A lamp's square post turns on a fixed spindle. This part joins the post to the spindle, takes the rubbing, and ends the turn. Its datum is the working face, level with the post's lower end.

- Post bore: 16.0 mm square, corner radius 0.8, for 11.5 mm; beyond that 15.6 square. The part must come to rest at this depth.
- Two opposite 2.8 mm holes in the post, 6.5 from the end, are for fixing; it must come apart again.
- Spindle: 6.96 mm diameter.
- An acetal washer, 11 across and 1.2 thick, runs on the working face. Disc springs with a 7.2 bore press on the far end, 12.0 away, with 280 N.
- The fixed side has a stop 10 degrees wide and 1.0 high, from radius 5.7 to 10. Total travel is 340 degrees.
- Stop torque: 5.3 N m.
- 5,000 a year.

A square block with a raised stop on its face would need slow milling. Pressed and sintered steel gets the stop from the face of the punch; threads, hardening and the ground bore follow.

The block is 15.9 mm square, so it slides into the post with 0.05 mm a side. A bevel leads it in, and the narrow land round the bevel stops on the step at 11.5 mm. Two M2.5 threads take the fixing screws.

Travel of 340 degrees leaves 20 for both stops, so this lug also spans 10 degrees. It starts at radius 5.7, just outside the washer, and lies toward a corner, where the block offers most length: about 4.2 mm. It stands 1 mm high in the 1.2 mm gap. At 5.3 N m it takes 680 N and bends at roughly 260 MPa at its root, so it is hardened.

The model, in CadQuery:

```python
"""Post block, drawn upside down: the working face lies at z = 0 and looks up, but in the lamp it looks down."""

from math import cos, radians, sin, tan
import cadquery as cq

TUBE_BORE = 16
TUBE_SCREW_AT = 6.5
TUBE_SCREW_HOLE = 2.5
BLOCK, BLOCK_L, BLOCK_CORNER = TUBE_BORE - 0.1, 12, 3.2
BLOCK_LEAD, BLOCK_LAND = 0.5, 0.2  # a bevel leads the block in, and the land round it stops on the end of the tube's seat
SPINDLE_D = 7
BORE_CHAMFER = 0.3
THRUST_T = 1.2
LUG_H, LUG_R, LUG_DRAFT = 1, 5.7, 6  # hardened stop lugs, formed by the face of the punch
SWIVEL_RANGE = 170


def slope(degrees):
    return tan(radians(degrees))


def polar(radius, degrees):
    return radius * cos(radians(degrees)), radius * sin(radians(degrees))


def stop_lug(r0, r1, start, end, meet, tip, draft):
    """A drafted lug from z = 0 to tip that spans these bearings exactly at the height where it meets its mate."""
    middle = (start + end) / 2
    return (
        cq.Workplane("XY")
        .moveTo(*polar(r0, end))
        .threePointArc(polar(r0, middle), polar(r0, start))
        .lineTo(*polar(r1, start))
        .threePointArc(polar(r1, middle), polar(r1, end))
        .close()
        .offset2D(meet * slope(draft), "intersection")
        .extrude(tip, taper=draft)
    )


def lug_flanks(middle, span):
    return middle - span / 2, middle + span / 2


plan = cq.Sketch().rect(BLOCK, BLOCK).vertices().fillet(BLOCK_CORNER)
lead_size = BLOCK - 2 * BLOCK_LAND
lead_plan = cq.Sketch().rect(lead_size, lead_size).vertices().fillet(BLOCK_CORNER - BLOCK_LAND)

block = cq.Workplane("XY").placeSketch(plan).extrude(BLOCK_LEAD - BLOCK_L)
lead = (
    cq.Workplane("XY", origin=(0, 0, BLOCK_LEAD - BLOCK_L))
    .placeSketch(lead_plan)
    .extrude(-BLOCK_LEAD, taper=40)
)

start, end = lug_flanks(45, 180 - SWIVEL_RANGE)
lug = stop_lug(LUG_R, BLOCK, start, end, THRUST_T / 2, LUG_H, LUG_DRAFT).intersect(
    cq.Workplane("XY").placeSketch(plan).extrude(LUG_H)
)

bore_r = SPINDLE_D / 2
chamfer_r = (SPINDLE_D + 0.1) / 2
mouth_r = chamfer_r + BORE_CHAMFER * slope(40)
bore = (
    cq.Workplane("XZ")
    .polyline(
        [
            (0, 0),
            (mouth_r, 0),
            (chamfer_r, -BORE_CHAMFER),
            (bore_r, -BORE_CHAMFER),
            (bore_r, BORE_CHAMFER - BLOCK_L),
            (chamfer_r, BORE_CHAMFER - BLOCK_L),
            (mouth_r, -BLOCK_L),
            (0, -BLOCK_L),
        ]
    )
    .close()
    .revolve(360, (0, 0), (0, 1))
)

screw_holes = (
    cq.Workplane("YZ", origin=(0, 0, -TUBE_SCREW_AT))
    .circle(TUBE_SCREW_HOLE / 2)
    .extrude(BLOCK, both=True)
)

result = block.union(lead).union(lug).cut(bore).cut(screw_holes)
```
